Under a walking robot's body hang four aluminium cradle tubes, and this piece fixes one end of a tube to the folded aluminium beam above it. From the beam's lower edge its inner face rises upright and flat for 19 mm; the tube, 14 mm in diameter with a 1 mm wall, stands upright 10 mm inboard of that face, measured to its axis, ends 6 mm above the edge and is straight for 45 mm below it. If the robot settles on one tube with its full 33 kg, payload included, each end is pushed up with 162 N. The yearly need is eight.

A 20 mm square bar puts a 14 mm bore exactly 10 mm from its side, so the flat lies on the beam's face and the tube stands where it should with no further machining. I saw it 30 mm long from 6061-T6, which welds to both neighbours, and drill it through; 3 mm of wall remains at the thinnest.

The top 10 mm laps the beam's face and gives the weld its length. The other 20 mm hangs below, so that 26 mm of tube is held. The 162 N acts 10 mm off the face, a moment of 1.62 Nm. Over the 10 mm lap that is a pair of 162 N forces, which the weld along the 20 mm wide block carries easily.

The part in FreeCAD (millimetres):

```python
"""Bar socket. z = 0 is its lower end, 20 mm below the beam's lower edge; SOCKET_Z holds the heights of its ends above the floor."""

import FreeCAD as App
import Part
from FreeCAD import Vector

BAR_D = 14
BAR_SOCKET, SOCKET_Z = 20, (386, 416)

height = SOCKET_Z[1] - SOCKET_Z[0]
socket = Part.makeBox(BAR_SOCKET, BAR_SOCKET, height, Vector(-BAR_SOCKET / 2, -BAR_SOCKET / 2, 0))
socket = socket.cut(Part.makeCylinder(BAR_D / 2, height))

result = socket
Part.show(result)
```
